- One of two supports, left and right, that carry a motor plate above a robot arm's deck: 1,000 a year.
- Datum: the motor's axis and the deck; x points along the belt, toward the pulley that it drives.
- Deck: two M4 threads at x ±5.5, 36 mm to the side.
- Plate: steel, 4 mm thick, underside at height 19, from x −23 to +23. Its two M4 screws on this side stand at x ±16 in slots 4.5 mm wide and 7.5 mm long, for 3 mm of travel.
- The belt pulls the plate toward +x, with 280 N at peak torque besides its pretension, shared by both supports.
- To tension the belt, the plate must be pushed toward −x in small steps and held there. A spanner can reach the +x end.
- Free room: 20 to 44 mm from the centre line.
- Dry, under a hood.

The support has to hold the plate up and also push it back against the belt. One piece of 6061-T6 does both: a block milled from 30 × 10 mm flat bar, 52 mm long, with a lug at its +x end.

The block is 19 mm high, up to the plate. Its deck screws sit in counterbores 8 mm deep, so their heads stay under the plate, and 11 mm of metal is clamped below them. The plate's screws go into 9 mm threads at x ±16, outside the counterbores.

The lug rises 7 mm above the seat and starts at x 25, 2 mm ahead of the plate, which leaves room for the slots' travel. An M4 thread through its 6 mm, 2.5 mm above the seat, takes a screw that pushes on the plate's edge. Ten millimetres of width leaves 1.25 mm beside each counterbore. The shape is symmetrical, so left and right are alike.

CAD program (build123d, mm):

```python
"""Roll riser. x = 0 is the motor's axis and z = 0 the deck; y = 0 is the riser's own middle, 36 mm to the side of that axis."""

from collections import namedtuple
from build123d import *

PITCH = {3: 0.5, 4: 0.7, 5: 0.8, 6: 1.0, 8: 1.25}
CLEAR = {3: 3.4, 4: 4.5, 5: 5.5, 6: 6.6, 8: 9}
COUNTERBORE = {3: 6.2, 4: 7.5, 8: 13.25}
RUN_OUT = 3  # pitches of drilled hole under a blind thread
DECK_Z = 278
Stage = namedtuple("Stage", "big small length width belt_z plate_z plate_l screws fixings grip slack jack")
ROLL = Stage(36, 18, 475, 15, 279.5, 297, 46, (-16, 16), (-5.5, 5.5), 11, 2, 16)
RISER_W = 10
RISER_LUG_L = 6
RISER_LUG_H = 7
TENSION_H = 2.5
DOWN = (Align.CENTER, Align.CENTER, Align.MAX)


def facing(z, up):
    """A face at height z, into which holes go upward or downward."""
    return Plane((0, 0, z), x_dir=(1, 0, 0), z_dir=(0, 0, -1 if up else 1))


def spots(face, points):
    """Places on a face; a face that looks down keeps the points' x and y."""
    flip = -1 if face.z_dir.Z < -0.5 else 1
    return Locations(*[face.location * Pos(x, flip * y) for x, y in points])


def sink(face, points, d, depth, lead=0.0):
    """Round holes into a face, with a lead-in if a part slides in."""
    with spots(face, points):
        Cylinder(d / 2, depth, align=DOWN, mode=Mode.SUBTRACT)
        if lead:
            Cone(d / 2, d / 2 + lead, lead, align=DOWN, mode=Mode.SUBTRACT)


def tap(face, points, d, depth):
    """Blind threads, with the tap drill's run-out."""
    sink(face, points, d, depth)
    sink(face, points, d - PITCH[d], depth + RUN_OUT * PITCH[d])


def rear_face(x):
    """A face that looks toward +x, this part's front; its points are (y, z)."""
    return Plane.YZ.offset(x)


def riser_sizes(stage):
    """Rear end, start of the lug, front end and seat height, from the motor's axis and the arm's deck."""
    lug = stage.plate_l / 2 + stage.slack
    return stage.screws[0] - RISER_W / 2, lug, lug + RISER_LUG_L, stage.plate_z - DECK_Z


stage = ROLL

rear, lug, front, h = riser_sizes(stage)
fixing = [(x, 0) for x in stage.fixings]
with BuildPart() as p:
    with BuildSketch(Plane.XZ):
        Polygon((rear, 0), (front, 0), (front, h + RISER_LUG_H), (lug, h + RISER_LUG_H), (lug, h), (rear, h), align=None)
    extrude(amount=RISER_W / 2, both=True)
    sink(facing(h, False), fixing, CLEAR[4], h)
    sink(facing(h, False), fixing, COUNTERBORE[4], h - stage.grip)
    tap(facing(h, False), [(x, 0) for x in stage.screws], 4, 9)
    sink(rear_face(front), [(0, h + TENSION_H)], 4, RISER_LUG_L)  # tension screw

result = p.part
```
